Three small sensors and a socket sit along a slotted rail, and users move them by hand. Each needs something in the slot for its screws to pull against. That makes four per slide, 4,000 a year.

- Slot, measured inward from the rail's face: mouth 5.2 mm wide through lips 1.3 mm thick, then 8.4 mm wide for 2.3 mm.
- Screw heads lie 3.8 mm behind the rail's face, so nothing may reach them.
- Each sensor's foot is 24 mm long and 2.5 mm thick, with two holes for M3 x 6 screws, 18 mm apart along the slot.
- The foot must clamp on the rail itself.
- Parts weigh 6 g at most; no load but a light tug on a lead.
- It slides in from the rail's end and must not turn while being tightened.

Two loose nuts per sensor would have to be lined up blind inside the slot. One bar with both M3 threads, 18 mm apart, keeps the pitch by itself and cannot turn.

Its section is a T: a body 8 x 2 mm with a tongue 4.8 mm wide that fills the mouth. That leaves 0.4 mm of play across both. The tongue is 1 mm high, 0.3 mm less than the lips, so the sensor's foot pulls down on the rail and not on the nut. With the tongue, the threads are 3 mm long, six turns, which is ample for a 6 g part.

I saw it from a 6063 extrusion at 26 mm, which leaves 2.5 mm beyond each hole, then drill and tap it in a jig. Tumbling rounds the sawn edges, so that it slides freely.

The model, in CadQuery:

```python
"""Slot nut. y runs along the slot and z into the rail; z = 0 is where the body meets the lips, 1.3 mm behind the rail's face."""

import cadquery as cq

SLOT_NUT_L, SLOT_NUT_W, SLOT_NUT_T, TONGUE_W, TONGUE_H, EAR_PITCH = 26, 8, 2, 4.8, 1, 18


def mirrored(half):
    """A closed outline from its right half."""
    return [*half, *[(-x, z) for x, z in reversed(half)]]


def slot_nut_outline():
    """A T whose tongue fills the slot's mouth."""
    return mirrored([(TONGUE_W / 2, -TONGUE_H), (TONGUE_W / 2, 0), (SLOT_NUT_W / 2, 0), (SLOT_NUT_W / 2, SLOT_NUT_T)])


nut = cq.Workplane("XZ").polyline(slot_nut_outline()).close().extrude(SLOT_NUT_L / 2, both=True)
holes = (
    cq.Workplane("XY", origin=(0, 0, -TONGUE_H - 1))
    .pushPoints([(0, -EAR_PITCH / 2), (0, EAR_PITCH / 2)])
    .circle(3 / 2)
    .extrude(TONGUE_H + SLOT_NUT_T + 2)
)

result = nut.cut(holes)
```
